Please design the piece that holds motor and gear for a robot forearm's roll axis. Measure z forward along that axis from the elbow's front face.

- Roll housing: rear face at z −10, bore 79.98 mm, four M4 threads on Ø87.
- Motor: 200 W, 60 mm square flange seated at z −22, 50 mm pilot 2.5 mm high, four M4 on Ø70.
- Gear: fixed ring of a strain wave set, Ø70 × 7.5, rear face at z −8.8, twelve M3 on Ø62. The hub of its turning plug, Ø20.9, reaches back to z −13.5. Its thin toothed cup turns inside the ring and meshes at Ø50.8, with its open rim flush with the ring's rear face.

The finished roll unit is pushed through a Ø96 bore from the front. Peak torque is 45 N m, both ways. Motor and gear must share one centre line. It sits inside a closed, dry housing. Make 400 a year.

Three centred fits decide this piece: the housing's bore, the gear ring and the motor's pilot. I turn it from an aluminium 6061-T6 slug, so that spigot, ring seat and through bore can all be cut from the front in one chucking.

The disc is Ø95, which passes the Ø96 bore, and runs from z −22 to −10. A 79.95 mm spigot stands 5 mm into the housing. Inside it a Ø70 seat, 3.8 mm deep, centres the gear ring. The Ø50 bore takes the motor's pilot and leaves 14.5 mm round the turning hub. A plain bore would leave the cup's rim no room: the rim turns flush with the seat's floor and meshes at Ø50.8, just where the bore's 0.4 mm chamfer would end, so its teeth could rub on the plate. The bore is therefore relieved to Ø52, 1 mm deep from that floor, in the same chucking. That leaves 0.6 mm round the mesh and 1 mm behind the rim.

The ring's M3 threads are cut from the front and the motor's M4 threads from the rear, both blind. Four clearance holes on Ø87 take the plate's own screws. At 45 N m they share 45 / 0.0435 = 1.03 kN, about 260 N each, which their clamping carries by friction.

The part in CadQuery (millimetres):

```python
"""Roll motor plate."""

import cadquery as cq

FIT = 0.03  # a pilot is this much under its bore
TIGHT = 0.02  # the housing's bore is also a bearing's seat, this much under the bearing's size
EDGE = 0.4  # chamfer on turned edges
PITCH = {3: 0.5, 4: 0.7, 5: 0.8, 6: 1, 8: 1.25, 10: 1.5, 12: 1.75, 16: 2}
CLEAR = {3: 3.4, 4: 4.5, 5: 5.5, 6: 6.6, 8: 9, 10: 11, 12: 13.5, 16: 18}

SERVO = {
    1000: (90, 80, 100, 6, 19, 33, 50, 52, 30, 34),
    750: (90, 80, 100, 6, 19, 33, 50, 40, 30, 34),
    200: (60, 50, 70, 4, 9, 20, 30, 28, 28, 30),
    100: (40, 30, 46, 3, 8, 24, 20, 32, 28, 26),
}
CUP = {
    14: (50, 6, 44, 6, 28.5, 35.56, 23, 11, 17, 6, 4, 14.6, 6),
    17: (60, 6.5, 54, 12, 32.5, 43.18, 27.2, 10, 19, 6, 4.6, 18.8, 8),
    20: (70, 7.5, 62, 12, 33.5, 50.8, 32, 16, 24, 8, 4.7, 20.9, 9),
}
CUP_DEPTH = {size: c[4] - c[1] - c[10] for size, c in CUP.items()}  # from the ring's front face to the gear's output face
NOSE_D = 96
NOSE_PILOT = 10
ROLL_BEARING = (50, 80, 16)
ROLL_SHAFT_Z = (20, 236)
ROLL_SPLINE_Z = ROLL_SHAFT_Z[0] - CUP_DEPTH[20]
ROLL_MOTOR_Z = -22
ROLL_PLATE_SCREWS = (87, 4)  # circle and count
RIM_RELIEF = (52, 1)  # diameter and depth: room for the cup's rim, which turns flush with the floor of the ring's seat


def level(z, up=1):
    """A workplane at height z, facing up (1) or down (-1)."""
    return cq.Workplane(cq.Plane(origin=(0, 0, z), xDir=(1, 0, 0), normal=(0, 0, up)))


def tap(places, d, depth):
    """Blind tapped holes: the core hole goes three pitches deeper."""
    pitch = PITCH[d]
    r, deep = (d - pitch) / 2, depth + 3 * pitch
    tool = (
        cq.Workplane("XZ")
        .polyline([(0, 0.5), (d / 2, 0.5), (d / 2, -depth), (r, -depth), (r, -deep), (0, -deep - 0.36 * r)])
        .close()
        .revolve(360, (0, 0, 0), (0, 1, 0))
        .val()
    )
    return places.eachpoint(lambda loc: tool.moved(loc), True, "cut")


spline, width, spline_circle, spline_count = CUP[20][:4]
floor, lip = ROLL_SPLINE_Z - width, -NOSE_PILOT + 5
relief, deep = RIM_RELIEF
outside, pilot = NOSE_D - 1, ROLL_BEARING[1] - TIGHT - FIT
bore, servo_circle = SERVO[200][1:3]

# the turned steps
plate = (
    cq.Workplane("XZ")
    .polyline([
        (outside / 2, ROLL_MOTOR_Z),
        (outside / 2, -NOSE_PILOT),
        (pilot / 2, -NOSE_PILOT),
        (pilot / 2, lip),
        (spline / 2, lip),
        (spline / 2, floor),
        (relief / 2, floor),
        (relief / 2, floor - deep),
        (bore / 2, floor - deep),
        (bore / 2, ROLL_MOTOR_Z),
    ])
    .close()
    .revolve(360, (0, 0, 0), (0, 1, 0))
)

# chamfer every turned edge but the inside corners
corners = [(pilot / 2, -NOSE_PILOT), (spline / 2, floor), (relief / 2, floor - deep)]
plate = (
    plate.edges("%CIRCLE")
    .filter(lambda e: not any(abs(e.radius() - r) < 0.01 and abs(e.Center().z - z) < 0.01 for r, z in corners))
    .chamfer(EDGE)
)

# screws of the spline ring, the servo and the plate itself
plate = tap(plate.copyWorkplane(level(floor)).polarArray(spline_circle / 2, 0, 360, spline_count), 3, 6)
plate = tap(plate.copyWorkplane(level(ROLL_MOTOR_Z, -1)).polarArray(servo_circle / 2, 45, 360, 4), 4, 7.5)
plate = (
    plate.copyWorkplane(level(-NOSE_PILOT))
    .polarArray(ROLL_PLATE_SCREWS[0] / 2, 0, 360, ROLL_PLATE_SCREWS[1])
    .hole(CLEAR[4] - 0.2, -NOSE_PILOT - ROLL_MOTOR_Z)
)

result = plate
```
